- Front panel at the right-hand corner of a demolition machine's turret. It shields the electric motor behind it and lets cooling air in: 250 cm² of opening at least.
- Datum: centreline, slew axis and floor.
- It spans from 225 mm to about 509 mm out (521 mm where it covers the deck), and from 575 to 921 mm high.
- The deck's front edge, 622 mm ahead of the axis, must be covered up to 635 mm high. From 660 mm up the panel's inner face stands at 597 mm.
- A wire-proof screen lies against its back, held by two M6 screws at 280 and 454 mm out, 719 mm high.
- Side panel, inner return, foot and a hood bracket are welded to it.
- It meets walls and rubble first. 120 a year.

This panel takes the knocks, so it is 3 mm mild steel, laser-cut flat with all its openings and then bent on the brake.

Two bends make the step: the lower part stands 25 mm further forward, over the deck's edge, and a slope between 635 and 660 mm brings the sheet back. The step also stiffens the panel across its width.

The air comes through three rows of slots between 240 and 494 mm out, 58, 38 and 30 mm high. The screen's screws fall in the tallest row. I break that row there and leave a 26 mm bridge round each 6.6 mm hole, so the screws have sheet to bear on. What remains open is 202 × 58 + 254 × (38 + 30) mm, or 290 cm². The screen's mesh takes its own share of that.

Slot corners have a 4 mm radius.

The part in build123d (millimetres):

```python
"""Right nose front."""

import math
from functools import cache
from build123d import *

SHEET = 3
SHEET_R = 4
SEAM = 3
SKIN_LOW, NOSE_Y, NOSE_TOP, POD_IN, POD_OUT, POD_END, FLARE = 575, -597, 922, 225, 509, 520, 4
BUMPER, SILL, SILL_TOP, LEDGE_TOP = 25, 14, 635, 660
ROOF_SLOPE, ROOF_FLAT, ROOF_KNEE, ROOF_CROWN = 48, 335, 150, 1800
CREASES = ((0, 1140), (-42, 1228), (-262, 1386))  # inward from the side, height
NOSE_ARC, NOSE_END = (-420, 825), (-300, 670)
LOUVRES, LOUVRE_X, SCREEN_BOLTS = ((690, 748), (765, 803), (820, 850)), (240, 494), ((280, 719), (454, 719))
THREADS = {3: (0.5, 3.4), 4: (0.7, 4.5), 5: (0.8, 5.5), 6: (1, 6.6), 8: (1.25, 9), 10: (1.5, 11), 12: (1.75, 13.5), 16: (2, 17.5), 20: (2.5, 22)}
CUT = Mode.SUBTRACT


def sin(degrees):
    return math.sin(math.radians(degrees))


def cos(degrees):
    return math.cos(math.radians(degrees))


def tan(degrees):
    return math.tan(math.radians(degrees))


def polar(r, angle, centre=(0, 0)):
    return centre[0] + r * cos(angle), centre[1] + r * sin(angle)


def chained(runs):
    """The face inside straight runs (start, end) that tangent arcs join."""
    edges = []
    for (a, b), (c, _) in zip(runs, runs[1:] + runs[:1]):
        edges.append(Edge.make_line(a, b))
        if (c - b).length > 1e-6:
            edges.append(Edge.make_tangent_arc(b, b - a, c))
    face = Face(Wire(edges))
    return face if face.normal_at().Z > 0 else -face


def rounded(*corners):
    """A polygon through corners (x, y), or (x, y, r) where one is rounded."""
    points, radii = [Vector(c[:2]) for c in corners], [(*c, 0)[2] for c in corners]
    ways = [(b - a).normalized() for a, b in zip(points, points[1:] + points[:1])]
    backs = [r * tan(ways[k - 1].get_angle(ways[k]) / 2) for k, r in enumerate(radii)]
    return chained([(points[k - 1] + ways[k - 1] * backs[k - 1], points[k] - ways[k - 1] * backs[k]) for k in range(len(points))])


def oblong(x0, x1, y0, y1, r=0):
    return rounded((x0, y0, r), (x1, y0, r), (x1, y1, r), (x0, y1, r))


def slab(outline, t, plane=Plane.XY, mode=Mode.ADD):
    """Feature: the outline, extruded by t from the plane."""
    extrude(plane * outline, amount=t, dir=plane.z_dir, mode=mode)


def holes(spots, d, plane=Plane.XY, reach=400):
    """Feature: holes square to the plane, that reach so far to both sides of it."""
    with Locations(*[plane.location * Pos(*spot) for spot in spots]):
        Cylinder(d / 2, 2 * reach, mode=CUT)


def clear(d):
    return THREADS[d][1]


FRONT_VIEW = Plane.XZ  # x across, y up, z forward
SIDE_VIEW = Plane.YZ  # x rearward, y up, z to the machine's left
FLANK = Plane((POD_OUT, NOSE_Y, 0), (sin(FLARE), cos(FLARE), 0), (cos(FLARE), -sin(FLARE), 0))  # the left hood's side


def roof_line():
    """Corners (y, z, r) of the hoods' profile, from the nose to the tail."""
    half = ROOF_SLOPE / 2
    knee = polar(ROOF_FLAT + ROOF_KNEE * tan(half / 2), ROOF_SLOPE, (NOSE_Y, NOSE_TOP))
    crown = polar((ROOF_KNEE + ROOF_CROWN) * tan(half / 2) + 10, half, knee)
    return [(NOSE_Y, NOSE_TOP), (*knee, ROOF_KNEE), (*crown, ROOF_CROWN), (POD_END, crown[1])]


def pod_profile():
    front = NOSE_Y - BUMPER
    return rounded((front, SKIN_LOW), (front, SILL_TOP, SHEET_R), (NOSE_Y, LEDGE_TOP, SHEET_R + SHEET), *roof_line(), (POD_END, SKIN_LOW))


@cache
def pod():
    """The skin of the left pod: its profile, cut by its flared and creased side."""
    section = rounded((-500, 0), (SILL, 0), (SILL, SILL_TOP, SHEET_R), (0, LEDGE_TOP, SHEET_R + SHEET), *[(*c, SHEET_R) for c in CREASES[:2]], CREASES[2], (-500, CREASES[2][1]))
    with BuildPart() as skin:
        slab(pod_profile(), 500, SIDE_VIEW.offset(POD_IN))
        slab(section, 1400, Plane(FLANK.from_local_coords((1250, 0, 0)), FLANK.z_dir, -FLANK.x_dir), Mode.INTERSECT)
    return skin.part


def nose_outline(gap=0):
    """The nose's share of a pod, seen from the side."""
    top, middle, end = (NOSE_Y - 1, NOSE_TOP - 1 + gap), (NOSE_ARC[0] + 0.6 * gap, NOSE_ARC[1] + 0.8 * gap), (NOSE_END[0] + gap, NOSE_END[1] + 0.4 * gap)
    corners = [end, (end[0], 0), (2 * NOSE_Y, 0), (2 * NOSE_Y, top[1]), top]
    return Face(Wire([Edge.make_three_point_arc(top, middle, end), *[Edge.make_line(a, b) for a, b in zip(corners, corners[1:])]]))


def pod_faces(nose, flank):
    """The faces of the skin for one panel: of the nose or the hood, and of the side or the front and top."""
    share = Solid.extrude(SIDE_VIEW * nose_outline(0 if nose else SEAM), (1000, 0, 0))
    faces = [f for f in pod().faces() if (f.normal_at().X > 0.1 if flank else abs(f.normal_at().X) < 1e-6 and f.normal_at().Z - f.normal_at().Y > 0.1)]
    return [piece for f in faces for piece in ((f & share if nose else f - share) or Compound([])).faces()]


def nose_front():
    x0, x1 = LOUVRE_X
    with BuildPart() as front:
        thicken(pod_faces(True, False), SHEET)
        for z0, z1 in LOUVRES:
            edges = [x0, *[x + way * 13 for x, z in SCREEN_BOLTS for way in (-1, 1) if z0 < z < z1], x1]
            for left, right in zip(edges[::2], edges[1::2]):
                slab(oblong(left, right, z0, z1, 4), 20, FRONT_VIEW.offset(-NOSE_Y - 10), CUT)
        holes(SCREEN_BOLTS, clear(6), FRONT_VIEW.offset(-NOSE_Y), 10)
    return front.part


result = mirror(nose_front(), Plane.YZ)
```
